This red upper cover of a 13 g toy quadcopter closes over its circuit board and keeps the propellers off flat walls at 1 m/s, within 75 mm square; 200,000 are needed a year. Heights are from the board's top face, positions from its centre: four 6 mm motor cans, 23 mm out on the diagonals, end at 3.8 mm and must not rise, 2.85 mm hub stems start at 4.8 mm, and 30.5 mm propellers turn at 7.8 mm. A charge socket 4.25 mm wide and 3.5 mm high opens rearward 9.8 mm behind centre, a 2.4 GHz antenna reaches 2.8 mm, 1.2 mm thread-forming screws come up 14.2 mm out on each diagonal to 2.6 mm, and outside each motor the lower shell has a springy loop, inner radius 4.95 mm, underside at 0.8 mm.

One ABS moulding does both jobs, so the guards need no joints. Each guard is an arc of 99 degrees at 17.3 mm radius. Its outer face stands 2.6 mm beyond the blade tips, and its ends rise toward the propeller, because straight flight meets the wall there. The rail is 1.1 x 2 mm. Two spokes carry it and flare to about 2 x 2 mm at the pod, where bending is greatest.

Each pod has a 6.15 mm bore, a stop 0.2 mm above the can and a 3.7 mm hole that clears the hub stem. Bosses 2.8 mm across stand on the board, so the screws pull against a hard stop. Their 0.95 mm pilots open into recesses that take the screw tips. A ramped lug on each pod catches the loop by 0.3 mm and helps to keep a knocked guard from prying the pod up.

The dome is 0.95 mm thick, with a hood over the socket. The red finish must be non-conductive, for the antenna's sake.

The part in CadQuery (millimetres):

```python
"""Top shell. +y is forward, and z = 0 is the floor under the feet, 10 mm below the board's top face (SEAM).

An arm's own frame has x along the arm, and its origin on the floor under the motor. A clip is the lower shell's loop.
"""

import math
import cadquery as cq

ARM = 23  # centre to motor axis
ARM_ANGLES = (135, 45, -45, -135)
WAIST = 10.25  # half the body's width
SIDE_R = 17  # the four concave sides
SIDE_CENTRE = WAIST + SIDE_R
POD_R = 4.5
SCREW_AT = 14.2  # along each arm
BOARD_Z, BOARD_T = 9.2, 0.8
SEAM = BOARD_Z + BOARD_T
LEAD_IN = 0.3
PLAY = 0.2  # between mouldings and what they hold
CROWN = ((0, 15), (7, 14.6), (14, 13.6), (21, 12.9))  # radius, height; it rises with the hood's roof
SHOULDER = (6, 5)  # quarter ellipse from the rim: inward, upward
SHOULDER_BLEND = 1.5
DOME_WALL = 0.95
POD_BULGE = ((POD_R, SEAM), (4.42, 11.7), (4.2, 13.2))  # radius, height
POD_SHOULDER = 13.75
POD_BLEND = 0.4
COLLAR_R, COLLAR_TOP, COLLAR_HOLE, COLLAR_EDGE, COLLAR_BLEND = 3.4, 14.9, 3.7, 0.25, 0.3
POD_ROOM_R, POD_ROOM_TOP, TOP_BORE = 3.6, 11.7, 6.15
LUG_R, LUG_H, LUG_SPAN, LUG_ROUND = 5.25, 0.6, 50, 3.2  # the catch under each clip; it is a crescent, so that it lifts the clip at its middle
LUG_RAMP = 0.35  # height of its lead-in
HOOD_W, HOOD_TOP, HOOD_FACE, HOOD_BACK, HOOD_EDGE = 5.7, 14.65, -9.85, -3, 0.25  # over the charge socket; its roof is a full wall thick
EAR_W, EAR_TOP, EAR_FACE, EAR_BACK, EAR_EDGE = 9, 13.7, -9.7, -7, 0.6  # the low steps beside the hood
RECESS_D, RECESS_FLOOR, RECESS_EDGE = 1.8, 12.4, 0.15  # the tips of the screws show in these
BOSS_D, THREAD_HOLE, RIB = 2.8, 0.95, 0.7  # the bosses stand on the board
GUARD_R, GUARD_Z = 17.3, 12.7  # middle of the rail
RAIL_W, RAIL_H = 1.1, 2
RAIL_HALF = 49.5  # degrees from the arm to each tip
RISE_FROM, RISE_TO, RISE = 22, 54, 3.8  # the rail's ends climb on an S between these angles
SPOKE_H, SPOKE_L, SPOKE_ROUND = 1.75, 16, 0.5  # the spoke ends deep in the wall of the pod
SPOKE = (  # at even steps from the rail: width toward the other spoke, width away from it, height added on top
    (0.6, 0.6, 0), (0.6, 0.6, 0), (0.6, 0.6, 0), (0.6, 0.6, 0), (0.65, 0.62, 0.05), (0.7, 0.65, 0.1), (0.85, 0.7, 0.2), (1.35, 0.75, 0.25), (1.9, 0.45, 0))
SPOKE_AT, SPOKE_SPREAD = 21.6, 12  # degrees from the arm: of its end on the rail, of its own line
SPOKE_ROOT_R, SPOKE_BLEND = 4.65, 0.45
CLIP_OUT = 5.85
CLIP_TOP = 11.7
CLEAR_D = 1.35
MOTOR_TOP = 13.8
CAN_EDGE = 0.4
SOCKET_W, SOCKET_L, SOCKET_H, SOCKET_FACE = 4.25, 5.5, 3.5, -9.8


def polar(angle, reach):
    """A place at a distance from the centre, turned to face outward."""
    return cq.Location((0, 0, 0), (0, 0, 1), angle) * cq.Location((reach, 0, 0))


ARMS = [polar(angle, ARM) for angle in ARM_ANGLES]
SCREWS = [polar(angle, SCREW_AT) for angle in ARM_ANGLES]


def copies(places, body):
    """The body at each of the places."""
    return cq.Workplane().newObject([body.val().moved(place) for place in places])


def sector(inner, outer, low, high, span):
    """A piece of a ring about z, centred on +x."""
    return (
        cq.Workplane("XZ")
        .polyline([(inner, low), (outer, low), (outer, high), (inner, high)])
        .close()
        .revolve(span, (0, 0, 0), (0, 1, 0))
        .rotate((0, 0, 0), (0, 0, 1), -span / 2)
    )


def side_scoop(rim, inward, rise, inset):
    """What one concave side takes from a shell: a quarter ellipse from the rim, turned about the side's centre."""
    reach = SIDE_R + inward
    section = (
        cq.Sketch()
        .push([(reach / 2, rim + rise / 2)])
        .rect(reach, abs(rise) + 1)
        .reset()
        .push([(reach, rim)])
        .ellipse(inward - inset, abs(rise) - inset, mode="s")
        .reset()
    )
    return cq.Workplane("XZ").placeSketch(section).revolve(360, (0, 0, 0), (0, 1, 0))


def canopy(inset=0):
    """The X-shaped dome of the top shell without its pods; with an inset, the room under it."""
    reach = CROWN[-1][0]
    sides = [polar(angle, SIDE_CENTRE) for angle in (0, 90, 180, 270)]
    return (
        cq.Workplane("YZ")
        .spline([(r, z - inset) for r, z in CROWN], tangents=[(1, 0), (1, -0.05)])
        .lineTo(reach, SEAM)
        .lineTo(0, SEAM)
        .close()
        .revolve(360, (0, 0, 0), (0, 1, 0))
        .cut(copies(sides, side_scoop(SEAM, *SHOULDER, inset)))
        .faces(">Z")
        .edges()
        .filter(lambda e: e.Length() > WAIST)
        .fillet(SHOULDER_BLEND - inset)
    )


def rail_height(angle):
    share = min(max((abs(angle) - RISE_FROM) / (RISE_TO - RISE_FROM), 0), 1)
    return GUARD_Z + RISE * (1 - math.cos(math.pi * share)) / 2


def rail_point(angle):
    a = math.radians(angle)
    return cq.Vector(GUARD_R * math.cos(a), GUARD_R * math.sin(a), rail_height(angle))


def rail_section(angle, size):
    """The upright slot that the rail passes through at an angle."""
    half = (RAIL_H - RAIL_W) * size / 2
    spine = cq.Wire.makePolygon([cq.Vector(-half, 0, 0), cq.Vector(0, 0, 0), cq.Vector(half, 0, 0)])
    slot = cq.Face.makeFromWires(spine.offset2D(RAIL_W * size / 2)[0]).clean()
    way = rail_point(angle + 0.1) - rail_point(angle - 0.1)
    outward = (math.cos(math.radians(angle)), math.sin(math.radians(angle)), 0)
    plane = cq.Plane(rail_point(angle), outward, way)
    return slot.moved(plane.location * cq.Location((0, 0, 0), (0, 0, 1), 90)).outerWire()


def spoke_plane(side):
    """Square to a spoke at its end on the rail; x is up, and the normal points back to the pod."""
    a = math.radians(side * SPOKE_SPREAD)
    return cq.Plane(rail_point(side * SPOKE_AT), (0, 0, 1), (-math.cos(a), -math.sin(a), 0))


def spoke_stations(side):
    """For each row of SPOKE: a place in the middle of its width, the width, and the height added."""
    step = SPOKE_L / (len(SPOKE) - 1)
    start = spoke_plane(side).location
    return [(start * cq.Location((0, side * (outer - inner) / 2, k * step)), inner + outer, added)
            for k, (inner, outer, added) in enumerate(SPOKE)]


def spoke_section(place, width, added):
    """The rounded rectangle that a spoke passes through at one of its stations."""
    section = (
        cq.Sketch()
        .push([(added / 2, 0)])
        .rect(SPOKE_H + added, width)
        .reset()
        .vertices()
        .fillet(SPOKE_ROUND)
        .reset()
    )
    return section.faces().val().moved(place).outerWire()


def guard():
    """One rail with round, raised tips on its two spokes, which flare into the pod; in the arm's frame."""
    tip = math.degrees(RAIL_H / 2 / GUARD_R)
    stations = [((RAIL_HALF - tip) * k / 10, 1) for k in range(11)]
    stations += [(RAIL_HALF - tip + tip * math.sqrt(1 - size ** 2), size) for size in (0.95, 0.8, 0.55, 0.25)]
    stations = [(-a, s) for a, s in stations[:0:-1]] + stations
    part = cq.Workplane(obj=cq.Solid.makeLoft([rail_section(angle, size) for angle, size in stations]))
    for side in (1, -1):
        spoke = cq.Solid.makeLoft([spoke_section(*station) for station in spoke_stations(side)])
        joint = rail_point(side * SPOKE_AT)
        part = (
            part.union(cq.Workplane(obj=spoke))
            .edges()
            .filter(lambda e: (e.Center() - joint).Length < RAIL_H)
            .fillet(SPOKE_BLEND)
        )
    return part


def spoke_roots():
    """The webs that run from each spoke down to the rim of the pod."""
    webs = cq.Workplane()
    for side in (1, -1):
        sections = [
            cq.Sketch()
            .push([((SEAM - GUARD_Z) / 2, 0)])
            .rect(GUARD_Z - SEAM, width + 0.1)
            .reset()
            .moved(place)
            for place, width, _ in spoke_stations(side)[-3:]
        ]
        webs = webs.union(cq.Workplane().placeSketch(*sections).loft(ruled=True))
    return webs.intersect(cq.Workplane().circle(SPOKE_ROOT_R).extrude(GUARD_Z))


def pod_cap():
    shoulder = (COLLAR_R + 0.1, POD_SHOULDER)
    outline = (
        cq.Workplane()
        .moveTo(*POD_BULGE[0])
        .threePointArc(*POD_BULGE[1:])
        .tangentArcPoint(shoulder, relative=False)
        .lineTo(COLLAR_R, COLLAR_TOP)
        .lineTo(0, COLLAR_TOP)
        .lineTo(0, SEAM)
        .close()
    )
    section = (
        cq.Sketch()
        .face(outline.val())
        .vertices(cq.selectors.NearestToPointSelector((*shoulder, 0)))
        .fillet(COLLAR_BLEND)
        .reset()
    )
    return (
        cq.Workplane("XZ")
        .placeSketch(section)
        .revolve(360, (0, 0, 0), (0, 1, 0))
        .edges(">Z")
        .fillet(COLLAR_EDGE)
    )


def motor_seat():
    """The room in a pod cap: a funnel, the bore for the can, the stop above it and the hole for the hub."""
    bore, hole, stop = TOP_BORE / 2, COLLAR_HOLE / 2, MOTOR_TOP + PLAY
    return (
        cq.Workplane("XZ")
        .polyline([(0, SEAM), (POD_ROOM_R, SEAM), (POD_ROOM_R - 0.05, POD_ROOM_TOP), (bore, POD_ROOM_TOP + 2 * LEAD_IN),
                   (bore, stop - CAN_EDGE), (bore - CAN_EDGE, stop), (hole, stop),
                   (hole, COLLAR_TOP), (0, COLLAR_TOP)])
        .close()
        .revolve(360, (0, 0, 0), (0, 1, 0))
    )


def lug():
    """The catch on the outside of a pod cap, with a ramp below."""
    return (
        cq.Workplane("XZ", origin=(LUG_R - LUG_ROUND, 0, SEAM))
        .polyline([(0, 0), (LUG_ROUND - LEAD_IN, 0), (LUG_ROUND, LUG_RAMP), (LUG_ROUND, LUG_H), (0, LUG_H)])
        .close()
        .revolve(360, (0, 0, 0), (0, 1, 0))
        .intersect(sector(POD_ROOM_R, CLIP_OUT, BOARD_Z, CLIP_TOP, LUG_SPAN))
    )


def top_room():
    """The room under the dome, less the screw bosses and their ribs, which clamp the board."""
    ribs = cq.Workplane().rect(RIB, 2 * POD_R).extrude(COLLAR_TOP)
    boss = cq.Workplane().circle(BOSS_D / 2).extrude(COLLAR_TOP)
    return canopy(DOME_WALL).cut(copies(SCREWS, ribs)).cut(copies(SCREWS, boss))


def socket_window():
    return cq.Workplane(origin=(0, SOCKET_FACE - 1, SEAM)).box(
        SOCKET_W + 2 * PLAY, SOCKET_L + 1 + PLAY, SOCKET_H + PLAY, centered=(True, False, False))


def make_top_shell():
    hood = cq.Workplane()
    for width, top, face, back, edge in ((HOOD_W, HOOD_TOP, HOOD_FACE, HOOD_BACK, HOOD_EDGE), (EAR_W, EAR_TOP, EAR_FACE, EAR_BACK, EAR_EDGE)):
        section = cq.Sketch().trapezoid(width + 0.1, top - SEAM, 89).vertices(">Y").fillet(edge).reset()
        hood = hood.union(
            cq.Workplane("XZ", origin=(0, face, (SEAM + top) / 2)).placeSketch(section).extrude(face - back))

    def on_pod_joint(e):
        c = e.Center()
        return c.z > SEAM + 0.1 and SCREW_AT < math.hypot(c.x, c.y) < CROWN[-1][0]

    def on_recess_rim(e):
        c = e.Center()
        return c.z > RECESS_FLOOR + 0.7 and abs(math.hypot(c.x, c.y) - SCREW_AT) < RECESS_D / 2 + 0.1

    recess = cq.Workplane(origin=(0, 0, RECESS_FLOOR)).circle(RECESS_D / 2).extrude(COLLAR_TOP - RECESS_FLOOR)
    thread = (
        cq.Workplane("XZ", origin=(0, 0, SEAM))
        .polyline([(0, 0), (CLEAR_D / 2, 0), (THREAD_HOLE / 2, LEAD_IN),
                   (THREAD_HOLE / 2, RECESS_FLOOR - SEAM), (0, RECESS_FLOOR - SEAM)])
        .close()
        .revolve(360, (0, 0, 0), (0, 1, 0))
    )
    return (
        canopy()
        .union(copies(ARMS, pod_cap()))
        .edges()
        .filter(on_pod_joint)
        .fillet(POD_BLEND)
        .union(hood)
        .union(copies(ARMS, guard()))
        .union(copies(ARMS, spoke_roots()))
        .union(copies(ARMS, lug()))
        .cut(top_room())
        .cut(copies(ARMS, motor_seat()))
        .cut(socket_window())
        .cut(copies(SCREWS, recess))
        .edges("not %LINE")
        .filter(on_recess_rim)
        .fillet(RECESS_EDGE)
        .cut(copies(SCREWS, thread))
    )


result = make_top_shell()
```
